- Carries a plastic needle valve under its electric drive and returns the drive's torque, 1.8 N m.
- Datum: valve axis; x and y in the plane of the part.
- Valve: 22.0 mm threaded neck from below, with a 27.6 mm flange under the part. Two opposite lugs along y, 4.6 mm wide, 27.1 across and 3.6 high, must stop it from turning. A 30 mm hexagon nut clamps it from above. The valve accepts 4 to 6 mm of thickness.
- Three posts on top at (-22.5, -22.5), (22.5, -22.5) and (-22.5, 22.5): 12.7 mm across, with spigots 6.15 mm across and 2.0 long. An 8-32 screw with a 6.9 mm washer enters each from below.
- The valve must sit within 0.2 mm of the drive's axis.
- Acid fumes; 2,000 a year.

A flat part with a slotted hole is quickest as a laser-cut blank. Aluminium 6061, 5 mm thick, falls inside the valve's 4 to 6 mm and stands above the 3.6 mm lugs, so the nut clamps metal. It is anodised, but that alone will not hold off the fumes, since acid below about pH 4 dissolves the oxide. Before use it also needs a resin-bonded fluoropolymer coat, 0.02 to 0.03 mm thick, which still leaves 0.07 mm a side on neck and lugs. The post seats are masked, as their spigots have only 0.025 mm a side.

The neck's hole is 22.2 mm, and its two slots are 4.8 mm wide and reach 30.2 mm across. That is 0.1 mm a side on neck and lugs. Each lug passes on about 73 N.

Centring decides the rest. Each post's spigot stands in a 6.2 mm seat, 2.2 mm deep, so the shoulder lands before the spigot bottoms. Neck hole and seats are milled in one set-up, since the laser alone would not hold their positions well enough.

The outline is 54 mm square. It leaves 1.4 mm of metal outside each seat, and the posts overhang the edge slightly.

The model, in build123d:

```python
"""Valve plate."""

from math import radians, tan
from build123d import *

UNC_CLEAR = 4.5
PLATE_W, PLATE_T, PLATE_R = 54, 5, 4.5
PANEL_HOLE, NOTCH_W, NOTCH_L, NOTCH_R = 22.2, 4.8, 30.2, 1.6  # the valve's panel cut-out
POST_XY = 22.5
POST_SEAT_D = 6.2
POST_SEAT_H = 2.2
POSTS = [(-POST_XY, -POST_XY), (POST_XY, -POST_XY), (-POST_XY, POST_XY)]


def slope(length, angle):
    return length * tan(radians(angle))


def turned(*points, axis=Axis.Z):
    """A round piece from its half section, given as (radius, place along the axis)."""
    with BuildPart() as part:
        with BuildSketch(Plane.XZ):
            Polygon(*(points if axis == Axis.Z else [p[::-1] for p in points]), align=None)
        revolve(axis=axis)
    return part.part


def holes(plane, places, d, depth, point=False):
    """Holes into a face of the piece that is being built; with a point, they end as a drill leaves them."""
    tip = slope(d / 2, 31) if point else 0
    hole = turned((0, 0), (d / 2, 0), (d / 2, -depth), (0, -depth - tip))
    add([plane.location * Pos(*place) * hole for place in places], mode=Mode.SUBTRACT)


with BuildPart() as plate:
    with BuildSketch():
        RectangleRounded(PLATE_W, PLATE_W, PLATE_R)
        Circle(PANEL_HOLE / 2, mode=Mode.SUBTRACT)
        RectangleRounded(NOTCH_W, NOTCH_L, NOTCH_R, mode=Mode.SUBTRACT)
        with Locations(*POSTS):
            Circle(UNC_CLEAR / 2, mode=Mode.SUBTRACT)
    extrude(amount=PLATE_T)
    holes(Plane.XY.offset(PLATE_T), POSTS, POST_SEAT_D, POST_SEAT_H)

result = plate.part
```
